- Purpose: stiffen the middle of a square steel tube from inside, without changing its outside, on which other parts slide.
- The tube is S355, 35 mm square with a 5 mm wall, 25 mm inside, and 1,380 mm long. Its corners are rounded to 6 mm outside and 1 mm inside. Its middle 100 mm is held in a shoe.
- Load: 2.45 kN at 642 mm from the middle, on one side, from a suction cup that holds a glass pane. With the pane flat it acts along the tube's height. With the pane upright and the tube level it acts sideways, about 150 mm off the tube's axis, so it bends the tube as much and twists it too. With the pane tilted between the two, it bends the tube toward a corner.
- The tube alone would reach about 300 MPa at the shoe's edge; 250 MPa is the most we want.
- It goes in from the tube's end and must stay in place and share the bending.
- Sixty a year.

At the shoe's edge the moment is 1.45 kNm. A bar 23.5 mm high and 20 mm thick has a second moment of 21,600 mm⁴ against the tube's 84,400, so it takes a fifth when both bend alike. The tube drops to 240 MPa and the bar itself sees about 160 MPa, both within S355.

The height counts most, so it nearly fills the 25 mm bore and leaves 0.75 mm above and below to slide in. The 20 mm thickness leaves more room sideways.

It is 490 mm long. At its end, 245 mm out, the tube alone carries 0.97 kNm at about 200 MPa, so more length would gain nothing.

Loose in the tube it would do little. Four 6 mm pins, at ±45 and ±230 mm, make it bend with the tube. It is laser-cut from plate, and the holes are drilled and reamed with the bar clamped in its tube.

Against the sideways load the bar falls short. The pins' holes then lie in the tube's most stressed walls: at 45 mm, beside the shoe's edge, 1.46 kNm on 70,800 mm⁴ of tube and 11,700 mm⁴ of bar gives about 310 MPa, 60 too much, before the twist is counted. A pane tilted halfway is worse. It bends the tube by 1.03 kNm each way, on 105,500 mm⁴ along the height and 82,500 mm⁴ sideways, and at the corner, 15.7 mm from both axes, the two add up to about 350 MPa, where S355 yields. No bar can mend that: even a solid 35 mm square would see about 275 MPa.

So a load that leaves the flat must stay within 400 mm of the middle. That is asked of the tube's designer: a 6.2 mm hole down through the tube at 429 mm on each side, for the removable pins that otherwise stop the cup's slider at 642 mm. The slider reaches 25 mm from its middle and the pin's head 4.5 mm, so the load stops at 399.5 mm. The pins must be in these holes, with the sliders between them and the middle, before any pane that will leave the flat is lifted; a slider that is already farther out isn't stopped by them. With a flat pane at 642 mm the tube sees only about 130 MPa there. With the pins in, the moment at the bar's inner pins is 0.87 kNm. With the pane upright the tube alone sees about 215 MPa, or 230 MPa with the twist; with the pane halfway and the bar's help it sees about 210 MPa, or 215 MPa with the twist. Farther out than 400 mm, the need for a tilted or upright pane stays unmet. The lead engineer must choose: keep such panes within 400 mm for good, or change the brief's tube to a steel that yields at 510 MPa or more, beside the shoe too. That steel would bear the tilted pane's 355 MPa, twist included, with the margin that S355 has at 250 MPa. The model below has only the bar, which ends 184 mm short of the stop holes.

CAD program (CadQuery, mm):

```python
"""Arm core. Pinned inside the tube's middle. With the load along the tube's height, it takes a fifth of the moment, and leaves the tube 240 MPa. Drawn on its side: X runs along the tube from its middle, Y is the height, and Z the thickness, from one face."""

import cadquery as cq

CORE, CORE_PINS, CORE_SEAT = (490, 23.5, 20), (-230, -45, 45, 230), 5.97

core = (
    cq.Workplane("XY")
    .box(*CORE, centered=(True, True, False))
    .edges("|Z")
    .fillet(5)
    .cut(
        cq.Workplane("XY")
        .pushPoints([(x, 0) for x in CORE_PINS])
        .circle(CORE_SEAT / 2)
        .extrude(CORE[2])
    )
)

result = core
```
